A robot's tilting wrist hangs in a fork. A reducer carries one side; you're designing the pivot for the other. Datum is the floor of the wrist's seat, and heights run outward along the pivot's axis. The seat is 75 mm in bore and 6 mm deep, with six M4 threads in its floor on a 63 mm circle. The fork's ear begins at height 9. It holds a ball bearing of 75 × 95 × 10 mm between heights 12 and 22, whose outer ring slides in its seat.

The wrist is already in the fork when the pivot goes in, so it has to enter from outside, through the ear's 95 mm bore. Motor leads pass through its middle in a plastic bush of 50 mm outside diameter and turn over the outer end, so nothing sharp may stand there. Allow 1 kN across the axis at rest and 3 kN in hard stops. 200 a year.

This is a short, wide sleeve, so I turn it from hollow C45 bar and blacken it. It is 25 mm long with a 50 mm bore for the cable bush. Strength isn't the issue: 3 kN at 11 mm from the wrist's face on a 75/50 mm ring is about 1 MPa.

The fits matter more. The first 9 mm are slightly under 75 mm, to slip into the wrist's seat and to let the bearing slide on easily. From there to height 22 the journal is 0.01 mm over, so only the inner ring is tight. An 81 mm collar stops the bearing at height 22, and still passes the ear's 95 mm bore. The bearing can thus be pressed on at the bench and go in with the pivot.

Six M4 screws run through the wall. Their seats are sunk 13 mm deep, so no head stands where the leads turn. The 8 mm counterbores leave at least 2 mm of wall on both sides. Left square, their six mouths would be sharp edges in the face that the leads turn over, and could chafe them. Each mouth therefore has a 0.5 mm chamfer, like the turned edges. That opens it to 9 mm and leaves 1.5 mm of flat face before the bore's own chamfer.

CAD program (OpenSCAD, mm):

```openscad
// Trunnion.

$fn = 192;

BREAK = 0.5;  // chamfer on turned edges and on the mouths of counterbores
PLAY = 0.06;  // the pilot is so much under its seat
PRESS = 0.01;  // a bearing's journal is so much over its inner ring
CLEARANCE = 4.5;  // M4
COUNTERBORE = 8;
COUNTERBORE_DEPTH = 13;
TRUNNION_BEARING = 75;  // inner diameter
FORK_GAP = 75;
NEAR_FLOOR = -88;
TRUNNION_BORE = 50;
TRUNNION_Y = [-66, -91];
TRUNNION_RING = [63, 6];  // pitch circle diameter, number of screws

TRUNNION_LENGTH = TRUNNION_Y[0] - TRUNNION_Y[1];
TRUNNION_COLLAR = TRUNNION_Y[0] - NEAR_FLOOR;
PILOT_END = TRUNNION_Y[0] + FORK_GAP;

eps = 0.5;

// The turned piece, with its outer edges and the bore's mouths broken.
module turned() {
    pilot = (TRUNNION_BEARING - PLAY) / 2;
    journal = (TRUNNION_BEARING + PRESS) / 2;
    collar = (TRUNNION_BEARING + 6) / 2;
    bore = TRUNNION_BORE / 2;

    rotate_extrude()
        polygon([
            [bore + BREAK, 0],
            [pilot - BREAK, 0],
            [pilot, BREAK],
            [pilot, PILOT_END],
            [journal, PILOT_END + BREAK],
            [journal, TRUNNION_COLLAR],
            [collar - BREAK, TRUNNION_COLLAR],
            [collar, TRUNNION_COLLAR + BREAK],
            [collar, TRUNNION_LENGTH - BREAK],
            [collar - BREAK, TRUNNION_LENGTH],
            [bore + BREAK, TRUNNION_LENGTH],
            [bore, TRUNNION_LENGTH - BREAK],
            [bore, BREAK]
        ]);
}

// A counterbored through hole, down from the origin.
module screw_hole() {
    rotate_extrude()
        polygon([
            [0, eps],
            // the cone breaks the mouth's edge, and runs on to the tool's top
            [COUNTERBORE / 2 + BREAK + eps, eps],
            [COUNTERBORE / 2, -BREAK],
            [COUNTERBORE / 2, -COUNTERBORE_DEPTH],
            [CLEARANCE / 2, -COUNTERBORE_DEPTH],
            [CLEARANCE / 2, -TRUNNION_LENGTH - eps],
            [0, -TRUNNION_LENGTH - eps]
        ]);
}

difference() {
    turned();

    // The screw ring begins half a step from the x axis.
    for (k = [0 : TRUNNION_RING[1] - 1])
        rotate([0, 0, (k + 0.5) * 360 / TRUNNION_RING[1]])
            translate([TRUNNION_RING[0] / 2, 0, TRUNNION_LENGTH])
                screw_hole();
}
```
